Each router kit includes one small hand tool, 600 a year, to pull its 8 mm lead screws taut during assembly.

The screw is Tr8x8, an 8 mm lead. At its motor end, before the motor is fitted, about 10 mm of it sticks out beyond a loose lock collar, 14 mm in diameter, that rests on a thrust bearing. The tool winds onto that end and presses the collar inward until the screw is stretched by about 300 N. The owner holds it there with one hand, locks the collar with the other, and takes the tool off.

For the thread we buy a round brass nut, 14 mm in diameter and 15 mm long. Its end face should meet the collar. Buyers have no torque wrench for this, and bare fingers must be enough.

First the torque. At 50% thread efficiency the 8 mm lead gives a lever of 8/(2π x 0.5) = 2.5 mm, and friction on the collar adds about 0.8. So 300 N needs 0.3 x 3.3 = 1 N m. On a knob 50 mm in diameter that is 40 N at the rim, which a hand can hold while the collar is locked.

The knob can't keep the screw from turning. Its thread drags the screw round with 0.3 x 2.5 = 0.75 N m, and the screw runs on ball bearings, so if left free it would spin along well before 300 N. The screw is therefore held first: locking pliers on the collar already locked at its other end, resting against an M5 motor screw put into one of the motor holes of the plate there. The pliers stay on by themselves, which leaves both hands for the knob and the loose collar. The kit's instructions must start the tensioning with this step; the note at the head of the model gives it too.

A four-start thread is awkward to cut, hence the bought nut. I bore its seat 13.96 mm for a press fit. The nut's own face meets the collar, so the press fit carries only the 1 N m.

The knob is 18 mm high: 15 for the nut and a 3 mm floor behind it. An 8.5 mm hole through the floor lets the screw pass if it is wound on further.

It is turned from 6061-T6 bar and knurled for grip, with a 2 mm chamfer at the top edge, then anodised.

CAD program (CadQuery, mm):

```python
"""Tension knob. Knurled. It is wound onto the motor end of a long screw, nut first, and pushes the loose collar against its thrust bearing:
1 N m by hand stretches the screw with about 300 N. The collar is then locked and the knob taken off.
The screw is held first, or it turns with the knob: locking pliers on the locked collar at its other end rest against a motor screw in the plate there."""

import cadquery as cq

LEAD_IN = 0.3
KNOB_D, KNOB_H, KNOB_EDGE, KNOB_HOLE = 50, 18, 2, 8.5
KNOB_NUT_D, KNOB_NUT_L, KNOB_PRESS = 14, 15, 0.04  # the knob's four-start thread is a bought nut, pressed in

r, seat = KNOB_D / 2, (KNOB_NUT_D - KNOB_PRESS) / 2
knob = (
    cq.Workplane("XZ")
    .polyline([(seat + LEAD_IN, 0), (r - LEAD_IN, 0), (r, LEAD_IN), (r, KNOB_H - KNOB_EDGE), (r - KNOB_EDGE, KNOB_H), (KNOB_HOLE / 2, KNOB_H),
               (KNOB_HOLE / 2, KNOB_NUT_L), (seat, KNOB_NUT_L), (seat, LEAD_IN)])
    .close()
    .revolve(360, (0, 0, 0), (0, 1, 0))
)

result = knob
```
